A cable bay in a robot's turret, with 220 V connectors inside, needs a removable cover against dust; its material mustn't carry a flame. The bay's flat face has four M5 threads at (0, 0), (209, 0), (28, 144) and (133, 90) mm, across and up from the first. The face extends from −13 to 220 across and −11 to 158 up, with a sloping top, and a 2 mm foam gasket lies on it. A conduit fitting, Ø44 and 42 long, starts at (151, 44) and rises forward at 38°. It lies in a notch that opens the bay's front wall, 52 mm wide and 30 deep from the face. It stands 19 mm out of the face, and its Ø34 conduit must leave past the cover's edge. A stop block covers 35.5 to 60.5 across, from 140 up. No load beyond the screws. 400 a year.

The fitting rules out a flat plate, so the cover needs a hood. Vacuum forming 2 mm sheet over a raised tool makes it in one piece, with a tool simple enough for 400 a year. ABS of the V0 grade forms well and goes out by itself.

The hood is 58 mm wide and 24 high inside. With the squeezed gasket that leaves about 6 mm over the fitting. Its sides lean 5° and its top edge is rounded by 8 mm, so the sheet comes off the tool and isn't drawn thin at a corner. It runs along the conduit's 38° line and out past the edge, where trimming opens its end. Dust could get in there, and through the notch below: round the conduit they leave gaps of 9 mm and more. So the cover is fitted over a slit collar of soft closed-cell foam, which fills both, in a grade that goes out by itself, as the cover's does. It is 45 mm long, cut 2 mm larger all round than the hood's inside and the notch, so that it sits squeezed, and bored 34, but 44 for the first 12 mm, which go over the fitting's end. The collar is a piece of its own, and isn't drawn here.

The plate is 229 × 162 mm overall, just inside the bay's face, with its top edge cut down to pass below the stop block. Four Ø5.5 holes are drilled after forming. The hood begins 50 mm behind the fitting's start, so that at its lower end the plate keeps 7 mm of flat above its bottom edge. Begun at 60 mm it would leave only 0.9 mm, too little for the gasket to seal on.

The part in OpenSCAD (millimetres):

```openscad
// Bay cover, with its underside on z = 0. x runs across the bay's face and y up it; the brief's first thread is at (-85, 214).

$fn = 96;
eps = 0.01;

CLEAR = 5.5; // M5
BAY_SCREWS = [[-85, 214], [124, 214], [-57, 358], [48, 304]];
CONDUIT_AT = [66, 258];
CONDUIT_RISE = 38;
SHELL_T = 2;

// inside the cover
HOOD_DRAFT = 5;
HOOD_TOP_R = 8;
HOOD_FOOT_R = 4;
FORM_PLATE = [30, 10]; // its tool's base plate: margin, thickness

// x, y, corner radius; its top edge passes below the stop block
BAY_COVER = [
    [133, 205, 5], [133, 250, 3], [80, 318, 3], [33, 320, 6], [3, 349, 5],
    [-50.5, 349, 6], [-50.5, 367, 4], [-62, 367, 5], [-96, 320, 5], [-96, 205, 5]
];

// start, end, width, height
// over the conduit's fitting, along its axis; its start leaves the gasket 7 mm of flat below,
// and the cover's edge cuts it open for the conduit and its foam collar
BAY_HOOD = [-50, 85, 58, 24];

// The arc that rounds corner p, on the way from a to b.
function corner(a, p, b, radius) =
    let (
        u = (p - a) / norm(p - a),
        v = (b - p) / norm(b - p),
        turn = atan2(cross(u, v), u * v),
        side = sign(turn),
        centre = p - u * radius * tan(abs(turn) / 2) + side * radius * [-u.y, u.x],
        from = atan2(u.y, u.x) - side * 90,
        steps = ceil($fn * abs(turn) / 360)
    )
    [for (i = [0:steps]) centre + radius * [cos(from + turn * i / steps), sin(from + turn * i / steps)]];

// A polygon of [x, y, corner radius].
module outline(points) {
    n = len(points);
    xy = [for (p = points) [p.x, p.y]];
    polygon([
        for (i = [0:n - 1])
            each points[i].z > 0
                ? corner(xy[(i + n - 1) % n], xy[i], xy[(i + 1) % n], points[i].z)
                : [xy[i]]
    ]);
}

// The hood that the cover is drawn over, or with a skin, its outside.
module hood_form(skin = 0) {
    width = BAY_HOOD[2];
    height = BAY_HOOD[3];
    t = FORM_PLATE[1];
    r = width / 2 + skin;
    ends = [BAY_HOOD[0] + width / 2, BAY_HOOD[1] - width / 2];
    flank = [
        [r + HOOD_FOOT_R, -t, 0],
        [r + HOOD_FOOT_R, skin, 0],
        [r, skin, HOOD_FOOT_R - skin],
        [r - height * tan(HOOD_DRAFT), height + skin, HOOD_TOP_R + skin]
    ];

    translate(CONDUIT_AT) rotate(CONDUIT_RISE) {
        translate([ends[0], 0, 0])
            rotate([90, 0, 90])
                linear_extrude(ends[1] - ends[0])
                    outline([
                        each flank,
                        for (i = [len(flank) - 1:-1:0]) [-flank[i].x, flank[i].y, flank[i].z]
                    ]);
        for (x = ends)
            translate([x, 0, 0])
                rotate_extrude()
                    outline([[0, -t, 0], each flank, [0, height + skin, 0]]);
    }
}

// The flat of the cover, with a margin around its plan.
module base_plate() {
    margin = FORM_PLATE[0];
    t = FORM_PLATE[1];
    xs = [for (p = BAY_COVER) p.x];
    ys = [for (p = BAY_COVER) p.y];
    translate([min(xs) - margin, min(ys) - margin, -t])
        cube([max(xs) - min(xs) + 2 * margin, max(ys) - min(ys) + 2 * margin, t + SHELL_T]);
}

module cover() {
    difference() {
        intersection() {
            linear_extrude(BAY_HOOD[3] + 2 * SHELL_T) outline(BAY_COVER);
            union() {
                base_plate();
                hood_form(SHELL_T);
            }
        }
        hood_form();
        for (p = BAY_SCREWS)
            translate([p.x, p.y, -eps])
                cylinder(d = CLEAR, h = SHELL_T + 2 * eps);
    }
}

cover();
```
